Design the lower front cover of an indoor cleaning robot. It closes the nose and runs back along both sides above the removable side covers. Datum: the lidar's axis, y rearward, z from the floor.

- It stands on the chassis at z 163. Thread-forming screws 4.2 x 13 come up from below, through its 3 mm sheet, at x ±150, y 13; ±198, 38; ±216, 256; ±204, 444.
- The lidar, 70 mm in diameter, scans between z 183 and 209 and needs over 210 degrees of open view.
- The upper shell's edge is at z 219 in front and falls to z 187 behind.
- The side covers end at z 130.4. Their front edge leans, from y 29.6 at z 30 to y 34.6 at the top. A tail cover follows at y 454.
- A camera behind the nose looks through a 98 x 34 mm window at y -85, z 147, facing forward and up.
- Two light strips, 10 mm wide, and a rubber bumper with a contact strip are glued to the nose. The bumper lies between z 33 and 59.
- A blocked robot presses the bumper with 400 N.
- Splashes; 2,000 a year.

One moulding joins nose, lidar slot and flanks, so their seams stay true. PC-ABS takes knocks, and 2,000 a year justify the injection mould. The wall is 3 mm, less only where parts are let in.

The slot's floor is at z 176, below the scanned band, with a 72 mm hole for the lidar. Its rear walls form a V that sweeps back 17 degrees on each side, which opens 214 degrees. The lidar stands 60 mm ahead of the V's point, so it sees about 237.

The nose reaches down to z 30 and backs the bumper with a curved wall. Alone, that wall is too weak for the 400 N. They press at z 46, 87 mm below the crease that holds the wall, and bend it there with 35 N m. Shared by 200 mm of its width, that is 116 MPa, and PC-ABS yields at about 50. So the chassis' designer is asked for a steel bar of 4 x 28 mm, S355, 1 mm behind the wall at z 32 to 60. Even if wall and bar gave way by 10 mm together, the wall would bear only 14 MPa. The bar follows the wall on steel arms from the chassis at x ±83 and ±150. A notch, open at its top, takes the contact strip's lead, because the cover comes down over the bar with the strip in place. Between the inner arms it bends with 17 N m at most, which is 222 MPa of its 355. At the notch, 13 mm from an arm, 10 mm of its height are left and bear 180 MPa. An arm that is pressed alone holds the 400 N 114 mm below the chassis, which is 46 N m. So the arms are 6 x 30 mm, S355, edge on to the load, and bear 51 MPa. They pass through notches in the sheet's front edge, and run down ahead of the deck links' nuts and the brush motors' brackets. The chassis' 3 mm sheet would yield round a single arm. All four are therefore welded to a 5 mm steel plate that lies on the sheet and spreads the load over 300 mm of its width, where it bears 101 MPa. The screws of the castor's and the brush motors' brackets hold the plate too, and are M5 x 16 for it instead of M5 x 10. The cover leaves 10 mm of room under the slot's floor, of which the plate and those screws' heads take 8. The plate runs right round the lidar, and is cut out for the bosses and the camera's screws. The chassis doesn't have the bar, its arms, the plate or the longer screws yet, and must get them before the cover is made. Behind the nose the edge steps up to z 131 for the side covers. Eight bosses stand on the chassis, so no screw shows.

The light strips lie in seats 1.5 mm deep. The window lies on a flat pad, which stands 1.6 mm out of the curved nose at its middle. Both have openings behind them, for lenses and LEDs. The top is open in the middle for whatever rises from the chassis. The 5 mm hole for the contact strip's lead is drilled after moulding, which saves a slide.

CAD program (build123d, mm):

```python
"""Base cover. The origin lies on the floor, 198 mm behind the lidar's axis; y runs rearward. The grey shell is the upper shell."""

import math
from functools import cache
from build123d import *

WALL = 3  # all large mouldings
SEAM = 0.6  # gap between two panels
WAIST_Y = 30  # widest section
TAIL_SEAM_Y = 256  # between base cover and tail cover
NOSE_SEAM_Y = -164
SKIRT_PLAN = (-301, 249, 341, 2, 7.8, 2.9, 5.2)
CREASE_PLAN = (-298, 247, 339, 2, 7.8, 2.9, 5.2)
SHOULDER_PLAN = (-264, 237, 334, 2.1, 5.8, 2.9, 5.2)
HIP_PLAN = (-262, 238, 330, 2.7, 4.1, 3, 5.2)  # grey shell at its foot, with the rear bulge
BACK_PLAN = (-262, 238, 286, 2.7, 4.1, 3.2, 4.2)  # the same without the bulge
NECK_PLAN = (-234, 220, 276, 2.4, 4, 3.8, 6)
SKIRT_Z, LIP_Z, BAND_Z = 30, 62, 131  # foot of the base, lip over the bumper, edge over the side covers
CREASE_Z, SIDE_CREASE_Z, SHOULDER_Z = 133, 157, 160
SLOT_Z, SLOT_TOP_Z = 176, 219  # lidar slot
SLOT_APEX_Y, SLOT_SWEEP, SLOT_R = -138, 17, 18
HIP_Z, HIP_BEND, CHIN_Z, CHIN_IN = 187, (-90, 5), 254, 12  # foot of the grey shell, and the chamfer over the slot
RIM_Z = 611
BULGE_Z = (274, 344)
STATIONS = 36  # steps of a rail round each half of the body


def step(t):
    """A smooth rise from 0 at t = 0 to 1 at t = 1."""
    t = min(max(t, 0), 1)
    return t * t * (3 - 2 * t)


def mix(a, b, t):
    return a + (b - a) * t


@cache
def reach(plan, angle, taper=0.0):
    """Distance from the body's upright axis to a plan, at an angle from straight ahead."""
    front, side, rear, *powers = plan
    across, along = abs(math.sin(math.radians(angle))), math.cos(math.radians(angle))
    length, p, q = (WAIST_Y - front, *powers[:2]) if along > 0 else (rear - WAIST_Y, *powers[2:])
    low, high = 0, 500
    while high - low > 1e-7:
        r = (low + high) / 2
        outside = (r * across / (side - taper * r * abs(along))) ** p + (r * abs(along) / length) ** q > 1
        low, high = (low, r) if outside else (r, high)
    return low


def slant(plan, angle):
    """How much longer a step is along the radius than square to the plan."""
    return math.hypot(1, (reach(plan, angle + 1) - reach(plan, angle - 1)) / math.radians(2) / reach(plan, angle))


def spot(angle, r, z=0):
    return Vector(r * math.sin(math.radians(angle)), WAIST_Y - r * math.cos(math.radians(angle)), z)


def inward(points, depth, stretch):
    """A section (radius, height), listed from below, moved inward by a depth; its ends keep their height."""
    ways = [Vector((b[0] - a[0]) / stretch, b[1] - a[1]).normalized() for a, b in zip(points, points[1:])]
    moved = []
    for k, (r, z) in enumerate(points):
        if k in (0, len(ways)):
            moved.append((r - depth * stretch / abs(ways[min(k, len(ways) - 1)].Y), z))
        else:
            mitre = (ways[k - 1] + ways[k]) / (1 + ways[k - 1].dot(ways[k]))
            moved.append((r - depth * stretch * mitre.Y, z + depth * mitre.X))
    return moved


@cache
def skin(section, depth=0.0):
    """The solid inside a skin, or inside a surface that lies a depth under it.
    A section gives, for an angle, its plan, its points (radius, height) and the points between which it is one smooth curve."""
    halves = []
    for start in (-90, 90):
        columns = []
        for k in range(STATIONS + 1):
            angle = start + 180 * k / STATIONS
            plan, points, smooth = section(angle)
            columns.append([spot(angle, r, z) for r, z in inward(points, depth, slant(plan, angle))])
        halves.append([Edge.make_spline(list(rail), parameters=list(range(STATIONS + 1))) for rail in zip(*columns)])
    rails = [Wire(pair) for pair in zip(*halves)]
    runs = [rails[k:k + 2] for k in range(len(rails) - 1) if not smooth[0] <= k < smooth[-1]]
    runs += [rails[a:b + 1] for a, b in zip(smooth, smooth[1:]) if b > a]
    faces = [face for run in runs for face in Shell.make_loft(run, ruled=len(run) == 2).faces()]
    return Solid(Shell([Face(rails[0]), *faces, Face(rails[-1])])).fix()


def foot_z(y):
    return mix(SLOT_TOP_Z, HIP_Z, step((y - HIP_BEND[0]) / (HIP_BEND[1] - HIP_BEND[0])))


def shell_reach(angle, z):
    """The grey wall leans in toward the top. At the rear it stands out nearly upright to a crease, and a hollow shoulder leads back from there."""
    (crease, end), taper, aft = BULGE_Z, 0.012, max(90 - abs(angle - 180), 0)
    shoulder = 1 - math.sin(math.pi / 2 * min(max((z - crease) / (end - crease), 0), 1))
    t = (z - HIP_Z - 0.85 * shoulder * step((aft - 30) / 22) * (min(z, crease) - HIP_Z)) / (RIM_Z - HIP_Z)
    foot = mix(reach(HIP_PLAN, angle, taper), reach(BACK_PLAN, angle, taper), (1 - shoulder) * step(aft / 45))
    return mix(foot, reach(NECK_PLAN, angle, taper), t)


def chin(angle):
    """Foot of the grey shell: radius and height of its lower edge, and the height of the crease above."""
    y = spot(angle, reach(HIP_PLAN, angle)).Y
    crease = mix(HIP_Z + 3, CHIN_Z, step((HIP_BEND[1] - y) / 80))
    tuck = CHIN_IN * step((HIP_BEND[1] - y) / 70) * mix(0.8, 1, step(-y / 250))
    return shell_reach(angle, crease) - tuck * slant(HIP_PLAN, angle), foot_z(y), crease


def base_section(angle):
    y = spot(angle, reach(CREASE_PLAN, angle)).Y
    aft = step((y + 100) / 60)
    edge, foot, _ = chin(angle)
    crease = (reach(CREASE_PLAN, angle), mix(CREASE_Z, SIDE_CREASE_Z, aft))
    shoulder = (mix(reach(SHOULDER_PLAN, angle), mix(crease[0], edge, 0.45), aft), mix(SHOULDER_Z, mix(crease[1], foot, 0.45), aft))
    over = (mix(shoulder[0], edge, 1.25), mix(shoulder[1], foot, 1.25))
    skirt = reach(SKIRT_PLAN, angle)
    return CREASE_PLAN, [(skirt + 2.4, SKIRT_Z - 10), (skirt + 1.6, LIP_Z), (skirt - 0.4, LIP_Z + 4), crease, shoulder, over, (over[0] - 2, SLOT_TOP_Z + 30)], (0, 0)


def across(edges, half=400):
    """A side view (y, z), drawn right through the body."""
    return Solid.extrude(Face(Wire(edges)).moved(Pos(-half, 0, 0)), (2 * half, 0, 0))


def side_line(*points):
    return [Edge.make_line((0, *a), (0, *b)) for a, b in zip(points, points[1:])]


def below_foot(lift=0.0, fall=0.0):
    """All that lies below the grey shell's lower edge; with a fall, that edge has draft toward the waist."""
    (start, end), high, low = HIP_BEND, SLOT_TOP_Z + lift, HIP_Z + lift
    bend = Edge.make_bezier(*((0, mix(start, end, k / 3), z) for k, z in enumerate((high, high, low, low))))
    return across([bend, *side_line((end, low), (400, low), (400, -50), (-400, -50), (-400, high + fall), (start, high))])


def slot(grow=0.0):
    """The lidar's slot: all ahead of a V, with a round foot."""
    floor, r = SLOT_Z - grow, SLOT_R + grow
    with BuildPart(mode=Mode.PRIVATE) as half:
        with BuildSketch(Plane.YZ) as view:
            Polygon((-400, floor), (grow, floor), (grow + 3, floor + 90), (-400, floor + 90), align=None)
            fillet(view.vertices().sort_by_distance((grow, floor, 0))[0], r)
        extrude(amount=400, both=True)
    left, right = (Pos(0, SLOT_APEX_Y) * Rot(0, 0, side * SLOT_SWEEP) * half.part for side in (1, -1))
    return left + right


SIDES = (1, -1)
STRIP_ANGLES, STRIP_W, STRIP_SEAT = (13.4, 39.2), 10, 1.5  # light strips on the nose's chamfer
NOSE_FACE = Plane((0, -283, 147), (1, 0, 0), (0, -0.62, 0.785))  # seat of the camera window
NOSE_WINDOW = (98, 34, 2)
TAPE_LEAD = (70, 45, 5)  # x, z and size of the lead's hole; the steel bar that the chassis must get behind the wall is to be notched there
T3 = 3
CHASSIS_Z = 160
LIDAR_Y, LIDAR_D = -198, 70
UP = (0, 0, 1)
DOWN = (0, 0, -1)
PILOT = 3.3


def seat(at, way):
    return Plane(at, z_dir=way).location


def seats(points, way, both=False):
    """Seats at points; with both, their mirror images on the right side follow."""
    return [seat((side * x, y, z), (side * way[0], *way[1:])) for side in SIDES[:1 + both] for x, y, z in points]


BASE_SCREWS = seats([(x, y, CHASSIS_Z) for x, y in ((150, -185), (198, -160), (216, 58), (204, 246), (150, 286))], DOWN, True)


def rod(diameter, start, end, end_diameter=None):
    """A cylinder, or a cone, between two points."""
    way = Vector(end) - Vector(start)
    plane = Plane(start, z_dir=way)
    return Solid.make_cylinder(diameter / 2, way.length, plane) if end_diameter is None else Solid.make_cone(diameter / 2, end_diameter / 2, way.length, plane)


def bosses(places, under, length, diameter=8.4):
    """Moulded bosses with draft, that start a distance under screw heads."""
    return [place * rod(diameter, (0, 0, -under), (0, 0, -under - length), diameter + length / 50) for place in places]


def pilots(places, under, length, diameter=PILOT):
    return [place * rod(diameter, (0, 0, 0.2 - under), (0, 0, -under - length), diameter - length / 55) for place in places]


def outline(points, radius=0, both=False):
    """A flat outline with rounded corners; with both, the points are one half of it."""
    points = [*points, *((-x, y) for x, y in points[::-1] if x)] if both else points
    turning = sum(a[0] * b[1] - a[1] * b[0] for a, b in zip(points, [*points[1:], points[0]]))
    face = Face(Wire.make_polygon(points if turning > 0 else points[::-1]))
    return face.fillet_2d(radius, face.vertices()) if radius else face


def oblong(width, height, radius, at=(0, 0)):
    """A rectangle with round corners; at half its height they make it a slot."""
    with BuildSketch(mode=Mode.PRIVATE) as sketch:
        with Locations(at):
            if 2 * radius < min(width, height):
                RectangleRounded(width, height, radius)
            elif width == height:
                Circle(width / 2)
            else:
                SlotOverall(max(width, height), min(width, height), rotation=90 * (height > width))
    return sketch.face()


def other_side(part):
    return part.mirror(Plane.YZ)


def strip_prism(width, lead=0.0):
    """A light strip, seen from above; a lead, in degrees, leaves room for its gate's vestige."""
    first, last = STRIP_ANGLES[0] - lead, STRIP_ANGLES[1]
    path = [spot(a, mix(reach(CREASE_PLAN, a), reach(SHOULDER_PLAN, a), 0.36), 100) for a in (mix(first, last, k / 8) for k in range(9))]
    line = Edge.make_spline(path)
    normals = [line.tangent_at(point).cross(Vector(UP)) * (width / 2) for point in path]
    outer, inner = ([p + n * side for p, n in zip(path, normals)] for side in SIDES)
    caps = [Edge.make_three_point_arc(outer[k], path[k] + line.tangent_at(t) * (way * width / 2), inner[k]) for k, t, way in ((0, 0, -1), (-1, 1, 1))]
    return Solid.extrude(Face(Wire([Edge.make_spline(outer), caps[1], Edge.make_spline(inner), caps[0]])), (0, 0, 70))


def below_base(lift=0.0):
    """All under the base cover's lower edge, which steps up behind the nose."""
    return across(side_line((-400, SKIRT_Z + lift), (NOSE_SEAM_Y - 5 - lift, SKIRT_Z + lift), (NOSE_SEAM_Y - lift, BAND_Z + lift), (400, BAND_Z + lift), (400, -50), (-400, -50), (-400, SKIRT_Z + lift)))


def window_pad(size, top, bottom):
    """An upright prism under an oval on the nose's chamfer."""
    return Solid.extrude(NOSE_FACE.offset(top) * oblong(*size, size[1] / 2), (0, 0, -bottom))


@cache
def base_room(depth):
    return (skin(base_section, depth) & below_foot(-SEAM - depth)) - slot(depth)


@cache
def base_ring():
    ledge = skin(base_section, STRIP_SEAT)
    with BuildPart() as cover:
        add(base_room(0.0) - below_base())
        add(window_pad(NOSE_WINDOW[:2], 0, 3.5))
        add(base_room(WALL), mode=Mode.SUBTRACT)
        add([boss & base_room(WALL / 2) for boss in bosses(BASE_SCREWS, T3, 25)])
        add([hole & base_room(WALL - 0.4) for hole in pilots(BASE_SCREWS, T3, 25)], mode=Mode.SUBTRACT)
        with BuildSketch(Plane.XY.offset(SLOT_Z + 4)):  # opening for posts, wheels, battery and hose
            add(outline([(0, -118), (199, -57), (199, 92), (229, 110), (229, 188), (199, 206), (199, 250), (130, 272), (110, 312), (60, 320)], 8, both=True))
        extrude(amount=50, mode=Mode.SUBTRACT)
        add(rod(LIDAR_D + 2, (0, LIDAR_Y, SLOT_Z - 5), (0, LIDAR_Y, SLOT_Z + 1)), mode=Mode.SUBTRACT)
        add(window_pad((NOSE_WINDOW[0] - 10, NOSE_WINDOW[1] - 12), 1, 12), mode=Mode.SUBTRACT)
        for groove in (strip_prism(STRIP_W + 0.3, 0.15) - ledge, strip_prism(STRIP_W - 4)):
            add([groove, other_side(groove)], mode=Mode.SUBTRACT)
    return cover.part


@cache
def base_moulding():
    with BuildPart() as cover:
        add(base_ring())
        split(bisect_by=Plane.XZ.offset(SEAM / 2 - TAIL_SEAM_Y), keep=Keep.TOP)
    return cover.part


x, z, diameter = TAPE_LEAD
with BuildPart() as cover:
    add(base_moulding())
    add(rod(diameter, (x, SKIRT_PLAN[0] - 5, z), (x, SKIRT_PLAN[0] + 15, z)), mode=Mode.SUBTRACT)

result = cover.part
```
